A passenger multicopter carries its middle and rear arms on two upright side members behind the cabin. Design this member; 60 are needed a year. Datum: x aft, z up from the ground.

- Front bulkhead: rear face at x 436, sheet 2.5 mm, slots 40.4 mm high at z 580 and 1285.
- Rear bulkhead: front face at x 1187, the same slots at z 850 and 1015.
- Lower closing plate follows (436, 372), (560, 414), (850, 566), (1187, 794). The upper one follows (1187, 1050), (815, 1225), (560, 1305), (436, 1325).
- Two 80 mm cross tubes pass through: one at (566, 1213), swept 26° forward and fitted from the front; one at (1060, 945), swept 22° aft and fitted from behind. A 4 mm ring, 140 by 112 mm, is then welded round each tube and to the member's outer face.
- An electronics shelf, underside at z 636, passes through from x 510 to 830. Hands and cables must reach it from the side.
- With one arm lifting alone, the tubes load the member with 8.2 kN (middle) and 7.0 kN (rear), vertically.

The neighbours lie in one plane, so a flat sheet can meet them all: 5052-H32, 2.5 mm, laser-cut and welded. Its edges follow the two closing plates, and four tabs, each as deep as a bulkhead is thick, locate it.

The cross tubes are bent and cannot be threaded through closed holes. Their notches are therefore open, one to the front edge and one to the rear. They are 80.4 mm high and lengthened for the sweep. The welded rings close them again.

Three windows give access and save weight. The lower edge of the largest is at z 636, so the shelf rests on it. Between the two large windows a band about 70 mm wide runs diagonally to brace the opening. The leanest vertical cut between the two tubes, near x 940, still crosses about 250 mm of sheet, so the rear tube's 7.0 kN gives 11 MPa of mean shear. The same lift compresses the diagonal band, with up to 7.0 / sin 44° = 10 kN if it takes all the shear. Without ribs the band is too thin for that: 70 by 2.5 mm and some 400 mm long, it bows at about 1.6 kN even with fixed ends. A rib 15 mm high and 2.5 mm thick is therefore welded upright along each of its faces, and runs on into the wide sheet at both ends. The band then bows only at about 31 kN, even with hinged ends. It yields sooner, at about 16 kN, as welding can soften its 250 mm² to 65 MPa. With a rib on both faces the load stays central, and the same member serves on either side of the craft. A load test must still settle it. Two round holes lighten the lower front corner.

The part in build123d (millimetres):

```python
"""Rear keel, drawn lying flat: x is the brief's x, y is its z, and the sheet's thickness runs along z."""

import math
from build123d import *

CUT = Mode.SUBTRACT


def sin(a):
    return math.sin(math.radians(a))


def cos(a):
    return math.cos(math.radians(a))


def tan(a):
    return math.tan(math.radians(a))


SILL_START, SILL_SLOPE = (-1450, 786), 6
SILL = [(1240, 0), (56, 660), (50, 0), (65, 180), (420, 0)]
DECK_T = 1.5


def sill_ends():
    ends = [0]
    for size, radius in SILL:
        ends.append(ends[-1] + (math.radians(size) * radius if radius else size))
    return ends


def sill_at(s, off=0):
    """x, z and heading at s along the face of the cabin's deck and rear wall; off is measured up and forward from it."""
    (x, z), heading = SILL_START, -SILL_SLOPE
    for (_, radius), a, b in zip(SILL, sill_ends(), sill_ends()[1:]):
        run = min(max(s - a, 0), b - a)
        turn = math.degrees(run / radius) if radius else 0
        chord = 2 * radius * sin(turn / 2) if radius else run
        x, z, heading = x + chord * cos(heading + turn / 2), z + chord * sin(heading + turn / 2), heading + turn
    return x - off * sin(heading), z + off * cos(heading), heading


STATIONS = {"front": (-1500, 1085, 615, 22, 610), "middle": (0, 1250, 1213, 26, 855), "rear": (1450, 1055, 945, -22, 610)}
CROSS_D = 80
SHEET = 2.5
HOOP_S = sill_ends()[3] + math.radians(90 + SILL_SLOPE - SILL[1][0]) * SILL[3][1]  # where the cabin's rear wall stands upright, against the front bulkhead
KEEL_Y = 90
HOOP_X = sill_at(HOOP_S, -DECK_T)[0]
TAIL_X = 1187
PLATE = 4  # the shelf's thickness
TAB, SLOT_PLAY = 40, 0.4
HOOP_TABS_REAR = (580, 1285)
TAIL_TABS = (850, 1015)
TAIL_LINE = [(HOOP_X + SHEET, 372), (560, 414), (850, 566), (TAIL_X, 794)]
SPINE = [(TAIL_X, 1050), (815, 1225), (560, 1305), (HOOP_X + SHEET, 1325)]
SHELF_Z = 640
TAIL_EYES = [(555, 525, 52), (670, 562, 30)]
KEEL_WINDOWS = [[(488, SHELF_Z - PLATE), (850, SHELF_Z - PLATE), (890, 720), (488, 1110)], [(630, 1070), (950, 765), (965, 1060), (720, 1180)],
                [(1000, 715), (1150, 820), (1150, 870), (1000, 870)]]
BAND_RIB, BAND_RIB_H = [(570, 1080), (950, 712)], 15  # its ends, along the band between the large windows; one is welded to each face


def apex(station):
    """Where the axes of a pair of arms meet."""
    x, y, z, swept, _ = STATIONS[station]
    return Vector(x + y * tan(swept), 0, z)


def tube_notch(station):
    """The keel's notch for a cross tube, open the way the arms sweep."""
    swept, at = STATIONS[station][3], apex(station)
    high = CROSS_D / 2 + SLOT_PLAY / 2
    with BuildSketch() as notch:
        with Locations((at.X - (KEEL_Y - SHEET / 2) * tan(swept), at.Z + SLOT_PLAY / 2 - 0.05)):
            Ellipse(high / cos(swept), high)
            Rectangle(200, 2 * high, align=(Align.MAX if swept > 0 else Align.MIN, Align.CENTER))
    return notch.sketch


def window(*corners, r=18):
    with BuildSketch() as opening:
        Polygon(*corners, align=None)
        fillet(opening.vertices(), r)
    return opening.sketch


with BuildPart() as keel:
    with BuildSketch():
        Polygon(*TAIL_LINE, *SPINE, align=None)
        with Locations(*[(HOOP_X + SHEET / 2, z) for z in HOOP_TABS_REAR], *[(TAIL_X + SHEET / 2, z) for z in TAIL_TABS]):
            Rectangle(SHEET, TAB)
        for cut in (tube_notch("middle"), tube_notch("rear"), *(window(*corners) for corners in KEEL_WINDOWS)):
            add(cut, mode=CUT)
        for x, z, r in TAIL_EYES:
            with Locations((x, z)):
                Circle(r, mode=CUT)
    extrude(amount=SHEET)
    (x0, z0), (x1, z1) = BAND_RIB
    with BuildSketch(Plane.XY.offset(-BAND_RIB_H)):
        with Locations(((x0 + x1) / 2, (z0 + z1) / 2)):
            Rectangle(math.dist(*BAND_RIB), SHEET, rotation=math.degrees(math.atan2(z1 - z0, x1 - x0)))
    extrude(amount=SHEET + 2 * BAND_RIB_H)  # both ribs at once, through the sheet

result = keel.part
```
